Body of a three-jaw air gripper, 1,500 a year; keep it light. Heights start at the finger-side face.
- Jaws at 90, 210 and 330° slide 2.5 mm on ribs 11.95 × 5.95 mm, undersides at 2.725, necks 7 mm. Each finger brings up to 160 N, 20.8 mm below the face.
- A 17.96 mm wedge stops at 9.2 and drops 4 mm. Its 6.98 mm rod carries a piston, 27.94 mm over its guide ring and 28.5 over its free seal, which stops at 11.7.
- Cover at 23.3: spigot 28.76 × 2.3 mm, six M2 screws at radius 17, 18° beside the jaws.
- At radius 17.32: mounting screws, M3 from below or M4 from above, at 30, 150 and 270°; dowels at 90° (2.5 mm, cover), 210 and 330° (2 mm, adapter).
- Air to 8 bar: M3 side fittings, or cover passages at radius 17.2, 253 and 287°.
- A 19.6 mm snap cap closes the centre.
- Two 4 mm round switches read the piston.
- The finger side can also take a sprung pressure star, guided in three 3 mm holes at radius 12.1, at 30, 150 and 270°, and carries two 9.15 × 3.25 mm labels.

The jaws need hard, straight guides in a light body, so I turn and mill 7075-T6 and hard anodise it. Each T-slot is 12 × 6 mm with a 7.3 mm neck. Its ceiling is relieved by 0.3 mm, so a tilting jaw bears on the outer lands.

A 2.5 mm floor parts the 18 mm wedge room from the 28 mm bore and serves as the stop for both. Its rod hole is 7.2 mm and holds an O-ring, so the rod seals there but is not guided.

The cover's register is 28.8 mm wide. The piston seal, about 28.5 mm when fitted, passes the upper air window there without touching it, and a 0.8 mm ramp then squeezes it into the bore. The M4 threads leave 0.9 mm of wall to this register, which limits the bore.

Bays at the guides' inner ends take the cap's legs. C-slots with 3.2 mm necks hold the switches.

The part in CadQuery (millimetres):

```python
"""Housing."""

from math import cos, radians, sin, sqrt
import cadquery as cq

JAW_ANGLES = (90, 210, 330)
FLAT_ANGLES = (30, 150, 270)
EDGE = 0.25  # chamfer on machined edges
ENTRY = 0.3  # lead-in where one piece enters another
TAP_SINK = 0.1  # chamfer at the mouth of a thread
BORE_D = 28
BODY_D, BODY_H = 51, 13.2
BARREL_D, HOUSING_H = 40.4, 23.3
FLAT_R, LEDGE_Z, FLANGE_FLAT_R = 19, 7.9, 22
BEVEL = 0.8
MOUNT_PITCH, MOUNT_D, MOUNT_SINK_D, NOTCH_W = 30, 3.3, 4, 6.5  # for ISO 4762 M3 screws
MOUNT_R = MOUNT_PITCH / sqrt(3)
MOUNT_THREAD, MOUNT_THREAD_DEPTH = 4, 7
STAR_R, STAR_D, STAR_SINK_D = 12.1, 3, 3.6  # guide holes for a sprung pressure star
STAR_DEPTH = 9
WINDOW_W, WINDOW_L, WINDOW_Z, WINDOW_SINK_R = 1.5, 4.2, 3.2, 13.95  # in each notch
POCKET_X, POCKET_Y, POCKET_L, POCKET_W, POCKET_DEPTH = 9.5, -15.2, 9.3, 3.4, 0.5
SENSOR_ANGLES, SENSOR_R, SENSOR_D, SENSOR_NECK = (50, 130), 17.8, 4.2, 3.2  # C-slots for 4 mm magnetic switches
NECK_W, SLOT_W = 7.3, 12
LIP_Z, SLOT_H = 2.7, 6
RELIEF = 0.3  # in the middle of the slot's ceiling
MOUTH_R = 24.5  # where the slot's lead-in begins
SEAT_D = 20  # takes the cap
SEAT_DEPTH, BAY_D, BAY_W, BAY_CORNER_R = 0.5, 19.8, 11.9, 1.25  # the cap's legs stand in bays at the guides' inner ends
ROOM_D, ROOM_DEPTH = 18, 9.2  # guides the wedge's rim over the whole stroke
FLOOR_T, ROD_HOLE_D = 2.5, 7.2  # the floor only holds the rod's seal: the rod runs clear of it
FLOOR_Z = ROOM_DEPTH + FLOOR_T
ROD_GROOVE_D, GROOVE_W = 8.6, 1.3  # for 1 mm O-ring cord
ROD_GROOVE_Z = ROOM_DEPTH + FLOOR_T / 2
REGISTER_D, REGISTER_DEPTH, SEAL_RAMP, LEAD_IN = 28.8, 2.6, 0.8, 0.5
REGISTER_Z = HOUSING_H - REGISTER_DEPTH
LOCATOR_ANGLES, LOCATOR_D, LOCATOR_DRILL_D = (210, 330), 2, 1.85  # H7 holes for the adapter's ISO 2338 dowels
PORT_ANGLES, PORT_Z = (285, 255), 19.1  # A, B
PORT_THREAD, SPOT_D, SPOT_R = 3, 6.8, 19.8  # M3 pneumatic ports
SPOT_WALL, SPOT_CHAMFER = 0.05, 0.5  # the chamfer round each spot face runs out in the barrel
PORT_CORE_D, PORT_THREAD_DEPTH, PORT_DEPTH = 2.5, 3.4, 4.2
DUCT_R, DUCT_D, DUCT_SKEW = 16.9, 1.5, 2  # upright drillings
DUCT_ANGLES = (PORT_ANGLES[0] + DUCT_SKEW, PORT_ANGLES[1] - DUCT_SKEW)
DIRECT_R, DUCT_SEAL_D, DUCT_SEAL_DEPTH = 17.2, 4.2, 0.75  # hose-free ports and the seals under them
INLET_D, INLET_H, INLET_R, INLET_SKEW = 9, 0.6, 12.4, 7  # crescents from the bore to the drillings
INLET_ANGLES = (PORT_ANGLES[0] + INLET_SKEW, PORT_ANGLES[1] - INLET_SKEW)
INLET_ZS = (REGISTER_Z, FLOOR_Z + 0.1)
DUCT_DEPTHS = (HOUSING_H - PORT_Z, HOUSING_H - FLOOR_Z)
SCREW_ANGLES = tuple(a + side * 18 for a in JAW_ANGLES for side in (-1, 1))
SCREW_R = 17
SCREW_D = 2
SCREW_CORE_D, SCREW_THREAD_DEPTH, SCREW_DRILL_DEPTH = 1.6, 5, 6.2
DOWEL_ANGLE = 90
DOWEL_D = 2.5
DOWEL_DEPTH = 4
DOWEL_PRESS, DOWEL_DRILL_D, DOWEL_DRILL_DEPTH = 0.02, 2.35, 4.6


def polar(r, angles):
    """Points at radius r."""
    return [(r * cos(radians(a)), r * sin(radians(a))) for a in angles]


def around(tool, angles):
    """Copies of a tool that is drawn along +x, turned about z to each angle."""
    return tool.newObject([tool.val().moved(cq.Location((0, 0, 0), (0, 0, 1), a)) for a in angles])


def radial(angle, r=0, z=0):
    """The upright plane at radius r that faces outward; its y axis points up."""
    x, y = cos(radians(angle)), sin(radians(angle))
    return cq.Workplane(cq.Plane(origin=(r * x, r * y, z), xDir=(-y, x, 0), normal=(x, y, 0)))


def underside(z=0):
    """The plane at height z that faces down; its x axis points to -x."""
    return cq.Workplane(cq.Plane(origin=(0, 0, z), xDir=(-1, 0, 0), normal=(0, 0, -1)))


def flare(width):
    """Corners of a 45 degree lead-in that widens a slot toward +x."""
    return [(0, -width / 2), (1, -width / 2 - 1), (1, width / 2 + 1), (0, width / 2)]


def keyhole(r, diameter, neck, height):
    """A round slot at radius r with a neck that opens toward +x."""
    start = r + sqrt((diameter / 2) ** 2 - (neck / 2) ** 2)
    end = r + BODY_D / 2
    return (
        cq.Workplane("XY")
        .moveTo(start, -neck / 2)
        .lineTo(end, -neck / 2)
        .lineTo(end, neck / 2)
        .lineTo(start, neck / 2)
        .threePointArc((r - diameter / 2, 0), (start, -neck / 2))
        .close()
        .extrude(height)
    )


body, barrel, bore, register = BODY_D / 2, BARREL_D / 2, BORE_D / 2, REGISTER_D / 2
rod, room, seat = ROD_HOLE_D / 2, ROOM_D / 2, SEAT_D / 2
housing = (
    cq.Workplane("XZ")
    .polyline([
        (seat, 0), (body, 0), (body, BODY_H - EDGE), (body - EDGE, BODY_H), (barrel, BODY_H),
        (barrel, HOUSING_H), (register + ENTRY, HOUSING_H), (register, HOUSING_H - LEAD_IN), (register, REGISTER_Z),
        (bore, REGISTER_Z - SEAL_RAMP), (bore, FLOOR_Z), (rod, FLOOR_Z), (rod, ROOM_DEPTH + EDGE), (rod + EDGE, ROOM_DEPTH),
        (room, ROOM_DEPTH), (room, SEAT_DEPTH + ENTRY), (room + ENTRY, SEAT_DEPTH), (seat, SEAT_DEPTH),
    ])
    .close()
    .revolve(360, (0, 0, 0), (0, 1, 0))
)
groove = cq.Workplane("XY", origin=(0, 0, ROD_GROOVE_Z - GROOVE_W / 2)).circle(ROD_GROOVE_D / 2).extrude(GROOVE_W)
housing = housing.cut(groove)

# Bays for the cap's legs, which catch behind the lips
bay_x = sqrt((BAY_D / 2) ** 2 - (BAY_W / 2) ** 2)
bay = (
    cq.Workplane("XY", origin=(0, 0, SEAT_DEPTH))
    .moveTo(0, -BAY_W / 2)
    .lineTo(bay_x, -BAY_W / 2)
    .threePointArc((BAY_D / 2, 0), (bay_x, BAY_W / 2))
    .lineTo(0, BAY_W / 2)
    .close()
    .extrude(LIP_Z - SEAT_DEPTH)
    .edges("|Z").edges(">X")
    .fillet(BAY_CORNER_R)
)
housing = housing.cut(around(bay, JAW_ANGLES))

# Necks of the guides, screw notches, label pockets and sensor slots, with their edges broken
neck = cq.Workplane("XY").box(BODY_D, NECK_W, LIP_Z + SLOT_H + RELIEF, centered=(False, True, False))
pockets = (
    cq.Workplane("XY")
    .pushPoints([(-POCKET_X, POCKET_Y), (POCKET_X, POCKET_Y)])
    .slot2D(POCKET_L, POCKET_W)
    .extrude(POCKET_DEPTH)
)
housing = (
    housing
    .cut(around(neck, JAW_ANGLES))
    .cut(around(keyhole(MOUNT_R, NOTCH_W, NOTCH_W, LEDGE_Z), FLAT_ANGLES))
    .cut(pockets)
    .cut(around(keyhole(SENSOR_R, SENSOR_D, SENSOR_NECK, HOUSING_H), SENSOR_ANGLES))
    .edges("<Z")
    .chamfer(EDGE)
)

# T-slots with a lead-in at the mouth and chamfered lips
slot = cq.Workplane("XY", origin=(0, 0, LIP_Z)).box(BODY_D, SLOT_W, SLOT_H, centered=(False, True, False))
mouth = cq.Workplane("XY", origin=(MOUTH_R, 0, LIP_Z)).polyline(flare(SLOT_W)).close().extrude(SLOT_H)
lips = (
    cq.Workplane("YZ", origin=(0, 0, LIP_Z - EDGE))
    .polyline([(-y, x) for x, y in flare(NECK_W)])
    .close()
    .extrude(BODY_D)
)
for tool in (slot, mouth, lips):
    housing = housing.cut(around(tool, JAW_ANGLES))

# Stepped flats between the guides
flat = (
    cq.Workplane("XZ")
    .polyline([
        (FLAT_R - BEVEL, 0), (BODY_D, 0), (BODY_D, BODY_H), (FLANGE_FLAT_R - EDGE, BODY_H),
        (FLANGE_FLAT_R, BODY_H - EDGE), (FLANGE_FLAT_R, LEDGE_Z + EDGE), (FLANGE_FLAT_R - EDGE, LEDGE_Z),
        (FLAT_R, LEDGE_Z), (FLAT_R, BEVEL),
    ])
    .close()
    .extrude(body, both=True)
)
notch_mouth = cq.Workplane("XY", origin=(FLAT_R - EDGE, 0, 0)).polyline(flare(NOTCH_W)).close().extrude(LEDGE_Z)
housing = housing.cut(around(flat, FLAT_ANGLES)).cut(around(notch_mouth, FLAT_ANGLES))

# Mounting holes: M3 screws pass from below, M4 screws hold from above
top = cq.Workplane("XY", origin=(0, 0, HOUSING_H))
housing = (
    housing
    .copyWorkplane(underside(LEDGE_Z))
    .pushPoints(polar(MOUNT_R, FLAT_ANGLES))
    .cskHole(MOUNT_D, MOUNT_SINK_D, 90, HOUSING_H)
    .copyWorkplane(top)
    .pushPoints(polar(MOUNT_R, FLAT_ANGLES))
    .cskHole(MOUNT_THREAD, MOUNT_THREAD + 2 * TAP_SINK, 90, MOUNT_THREAD_DEPTH)
)

# Guide holes and stop windows for the pressure star
window = (
    cq.Workplane("YZ", origin=(STAR_R, 0, WINDOW_Z))
    .slot2D(WINDOW_L, WINDOW_W, 90)
    .extrude(MOUNT_R - STAR_R)
)
window_sink = (
    cq.Workplane("YZ", origin=(WINDOW_SINK_R + 2 * EDGE, 0, WINDOW_Z))
    .slot2D(WINDOW_L + 4 * EDGE, WINDOW_W + 4 * EDGE, 90)
    .extrude(-2 * EDGE, taper=45)
)
housing = (
    housing
    .copyWorkplane(underside())
    .pushPoints(polar(STAR_R, FLAT_ANGLES))
    .cskHole(STAR_D, STAR_SINK_D, 90, STAR_DEPTH)
    .cut(around(window, FLAT_ANGLES))
    .cut(around(window_sink, FLAT_ANGLES))
)

# Cover screws, the cover's dowel and the adapter's two
housing = (
    housing
    .copyWorkplane(top)
    .pushPoints(polar(SCREW_R, SCREW_ANGLES))
    .hole(SCREW_CORE_D, SCREW_DRILL_DEPTH)
    .pushPoints(polar(SCREW_R, SCREW_ANGLES))
    .cskHole(SCREW_D, SCREW_D + 2 * TAP_SINK, 90, SCREW_THREAD_DEPTH)
    .pushPoints(polar(MOUNT_R, [DOWEL_ANGLE]))
    .hole(DOWEL_DRILL_D, DOWEL_DRILL_DEPTH)
    .pushPoints(polar(MOUNT_R, [DOWEL_ANGLE]))
    .cskHole(DOWEL_D - DOWEL_PRESS, DOWEL_D + 2 * EDGE, 90, DOWEL_DEPTH)
    .pushPoints(polar(MOUNT_R, LOCATOR_ANGLES))
    .hole(LOCATOR_DRILL_D, DOWEL_DRILL_DEPTH)
    .pushPoints(polar(MOUNT_R, LOCATOR_ANGLES))
    .cskHole(LOCATOR_D, LOCATOR_D + 2 * ENTRY, 90, DOWEL_DEPTH)
)

# Air ways: side port, upright drilling with its seal's seat, inlet to the bore
spot = (
    cq.Workplane("XZ", origin=(SPOT_R, 0, PORT_Z))
    .polyline([
        (0, 0), (SPOT_WALL + SPOT_CHAMFER, 0), (SPOT_WALL + SPOT_CHAMFER, SPOT_D / 2 + SPOT_CHAMFER),
        (SPOT_WALL, SPOT_D / 2), (0, SPOT_D / 2),
    ])
    .close()
    .revolve(360, (0, 0, 0), (1, 0, 0))
)
housing = housing.cut(around(spot, PORT_ANGLES))
for angle, duct_angle, depth, inlet_angle, inlet_z in zip(PORT_ANGLES, DUCT_ANGLES, DUCT_DEPTHS, INLET_ANGLES, INLET_ZS):
    inlet = (
        cq.Workplane("XY", origin=(0, 0, inlet_z))
        .pushPoints(polar(INLET_R, [inlet_angle]))
        .circle(INLET_D / 2)
        .extrude(INLET_H)
    )
    housing = (
        housing
        .copyWorkplane(radial(angle, SPOT_R, PORT_Z))
        .pushPoints([(0, 0)])
        .hole(PORT_CORE_D, PORT_DEPTH)
        .pushPoints([(0, 0)])
        .cskHole(PORT_THREAD, PORT_THREAD + 2 * TAP_SINK, 90, PORT_THREAD_DEPTH)
        .copyWorkplane(top)
        .pushPoints(polar(DUCT_R, [duct_angle]))
        .hole(DUCT_D, depth)
        .pushPoints(polar(DIRECT_R, [duct_angle]))
        .hole(DUCT_SEAL_D, DUCT_SEAL_DEPTH)
        .cut(inlet)
    )

result = housing
```
